Two 28 mm conduits, 45 mm apart, leave a robot's cabinet through the gap under its lifting deck and then arch upward outside; they need a point to be tied to, so that they do not flap, and 75 are wanted a year. The tie point rides with the deck on an aluminium hanger plate whose face is the datum: the cabinet's side is 74 mm out, the conduits reach 165 mm out, and the tie point should lie about 140 mm out, midway between them. With the deck down the gap is 45 mm high; the ties pull with up to 50 N up or down and 10 N sideways, in dust and overspray.

Only 17 mm is free between the conduits, so a flat tongue on edge fits where a bracket would rub. It is laser cut from 4 mm 5052 and welded by its end to the hanger, then coated with it.

The tongue is 159 mm long and 20 mm high, which leaves room above and below in the 45 mm gap. Its 8 mm eye is 139 mm out and takes a cable tie to either side. Standing on edge, it is stiff in the direction of the larger pull: 50 × 139 / 262 = 26.5 MPa at the root. The 10 N sideways pull acts on the thin direction and also gives 10 × 139 / 52.5 = 26.5 MPa. At the root's corners the two add up to at most 53 MPa, still below the 65 MPa or so at which 5052 softened by welding yields.

The tip is a full round of 10 mm radius, so its outline has no corner to catch a conduit or a hand. The edges of the sheet are square as cut, though, and can chafe a conduit, a tie or a hand: all of them, the eye's too, are broken by 0.5 mm before the tongue is welded and coated. Only the end that is welded to the hanger stays square.

CAD program (CadQuery, mm):

```python
"""Conduit tab. Stands out between the two conduits, which are tied to its eye.

The hanger's face is at x = -301, and the tab runs out from it toward -x.
y is the height above the floor with the deck down; the thickness lies along z."""

import cadquery as cq

TAB_Z, TAB_H, TAB_TIP, TAB_EYE = 1131, 20, -460, 8
LOOP_X = -320
TWIN_CLAMP = (38, 80, 30)
HANGER_T = 4

root = LOOP_X + TWIN_CLAMP[0] / 2
tab = (
    cq.Workplane("XY")
    .moveTo(root, TAB_Z - TAB_H / 2)
    .lineTo(TAB_TIP + TAB_H / 2, TAB_Z - TAB_H / 2)
    .threePointArc((TAB_TIP, TAB_Z), (TAB_TIP + TAB_H / 2, TAB_Z + TAB_H / 2))
    .lineTo(root, TAB_Z + TAB_H / 2)
    .close()
    .moveTo(TAB_TIP + TAB_H, TAB_Z)
    .circle(TAB_EYE / 2)
    .extrude(HANGER_T)
)
# every edge that a conduit, a tie or a hand can touch is broken; the welded end stays square
tab = tab.edges("|X or %CIRCLE").chamfer(0.5)

result = tab
```
